A servo's electronics are reached from below, and this piece shuts them in. Datum: the servo's underside and centre lines, in mm.
- Meets the middle case at z 2.6, outline 41 × 20; that case's walls are 1.2 thick there.
- Four Ø2 screws at (±7.1, ±17.6), heads Ø3.8 × 1.66, which may not stand out below.
- Motor's rear at z 1.5, Ø14 round (0, −9.2).
- Board's underside at z 7. Two foam pads, 3 × 6.7 and 2 thick, centred at (±7.2, 10.4), press it up against ledges; squeeze them by 0.6.
- A rubber grommet's neck, 5.3 wide, passes through the +y end and reaches 1.65 below the seam when free; squeeze it to 1.4.
- Dust and vibration; 20,000 a year.

The motor leaves 1.5 mm above the underside. A floor of 1.2 mm keeps 0.3 clear, which glass-filled polyamide can do as a simple open-and-shut moulding.

The foam pads need a seat at z 5.6, well above the seam. Two channel-shaped tongues rise to that height, and they also locate the cover, 0.1 mm inside the middle case's side walls. A short third tongue does the same at the motor's end. Channels give the pads an edge to stick to without a thick block that would sink as it cools.

Screw heads lie in pockets 1.7 deep, so they end just inside the underside, with 0.9 mm of plastic under each head. The grommet's opening is a notch in the rim, open at the seam: it needs no side core, and the closing cover squeezes the rubber.

The model, in CadQuery:

```python
"""Bottom cover."""

import cadquery as cq

CASE_W = 20
CASE_L = 41
LOWER_SEAM = 2.6
CORNER_R, SEAM_BREAK, EDGE_R = 0.5, 0.15, 0.3
DRAFT = 0.6
WALL, FLOOR, ROOM_R, ROOT_R = 1.3, 1.2, 0.7, 0.3
BAY_WALL = 1.2
COVER_WALL = 1.4
TONGUE_H = 1
SEAM_PLAY = 0.1
FINE_LEAD_IN = 0.15
SCREW_X = 7.1
SCREW_Y = 17.6
SCREW_CLEAR = 2.2
SCREW_HEAD_ROOM = 4.1
SCREW_SEAT = 1.7
COVER_COLUMN_R = 3
BOARD_Z = 7
LEDGE_YS = (7.6, 13.2)
LEDGE_T = 1.1
COVER_TONGUE_T, COVER_END_TONGUE = 1, 6
FOAM_W, FOAM_T, FOAM_SQUEEZE = 3, 2, 0.6
FOAM_L, FOAM_Y = LEDGE_YS[1] - LEDGE_YS[0] + LEDGE_T, sum(LEDGE_YS) / 2
FOAM_X, FOAM_Z = (CASE_W - FOAM_W) / 2 - BAY_WALL - SEAM_PLAY, BOARD_Z + FOAM_SQUEEZE - FOAM_T
NOTCH_W = 5.3
NOTCH_H = 2.8
SIDES = (-1, 1)
SCREW_PLACES = [(i * SCREW_X, j * SCREW_Y) for j in SIDES for i in SIDES]


def level(z):
    return cq.Workplane("XY", origin=(0, 0, z))


def case_room():
    """The room inside the walls at the seam, between the four screw columns."""
    outer = ">X or <X or >Y or <Y"
    return (
        cq.Sketch()
        .rect(CASE_W - 2 * COVER_WALL, CASE_L - 2 * COVER_WALL)
        .push(SCREW_PLACES)
        .rect(2 * COVER_COLUMN_R, 2 * COVER_COLUMN_R, mode="s")
        .reset()
        .vertices(f"not ({outer})")
        .fillet(COVER_COLUMN_R)
        .reset()
        .vertices(outer)
        .fillet(ROOM_R)
        .reset()
    )


def grommet_notch():
    return level(LOWER_SEAM).center(0, CASE_L / 2).box(NOTCH_W, 4 * WALL, NOTCH_H)


tongue_inset = BAY_WALL + SEAM_PLAY + COVER_TONGUE_T / 2

outline = cq.Sketch().rect(CASE_W, CASE_L).vertices().fillet(CORNER_R).reset()
cover = (
    level(LOWER_SEAM)
    .placeSketch(outline)
    .extrude(-LOWER_SEAM, taper=DRAFT)
    .faces("<Z")
    .edges()
    .fillet(EDGE_R)
    .faces(">Z")
    .edges()
    .chamfer(SEAM_BREAK)
)
pocket = (
    level(LOWER_SEAM)
    .placeSketch(case_room())
    .extrude(FLOOR - LOWER_SEAM, taper=DRAFT)
    .faces("<Z")
    .edges()
    .fillet(ROOT_R)
)
cover = cover.cut(pocket).cut(grommet_notch())

# Two channel-shaped tongues locate the cover and carry the foam pads; a short one enters the motor's bay
channel = (
    cq.Sketch()
    .push([(FOAM_X, FOAM_Y)])
    .rect(FOAM_W, FOAM_L)
    .reset()
    .push([(FOAM_X - COVER_TONGUE_T, FOAM_Y)])
    .rect(FOAM_W, FOAM_L - 2 * COVER_TONGUE_T, mode="s")
    .reset()
)
tongue = (
    level(FLOOR)
    .placeSketch(channel)
    .extrude(FOAM_Z - FLOOR, taper=DRAFT)
    .faces(">Z")
    .edges()
    .chamfer(SEAM_BREAK)
)
end_tongue = (
    level(FLOOR)
    .center(0, tongue_inset - CASE_L / 2)
    .rect(COVER_END_TONGUE, COVER_TONGUE_T)
    .extrude(LOWER_SEAM + TONGUE_H - FLOOR, taper=DRAFT)
)
cover = cover.union(tongue).union(tongue.mirror("YZ")).union(end_tongue)

# Seats of the case screws
seat = (
    cq.Workplane("XZ")
    .polyline(
        [
            (0, 0),
            (SCREW_HEAD_ROOM / 2, 0),
            (SCREW_HEAD_ROOM / 2, SCREW_SEAT),
            (SCREW_CLEAR / 2 + FINE_LEAD_IN, SCREW_SEAT),
            (SCREW_CLEAR / 2, SCREW_SEAT + FINE_LEAD_IN),
            (SCREW_CLEAR / 2, LOWER_SEAM),
            (0, LOWER_SEAM),
        ]
    )
    .close()
    .revolve(360, (0, 0, 0), (0, 1, 0))
)
for x, y in SCREW_PLACES:
    cover = cover.cut(seat.translate((x, y, 0)))

result = cover
```
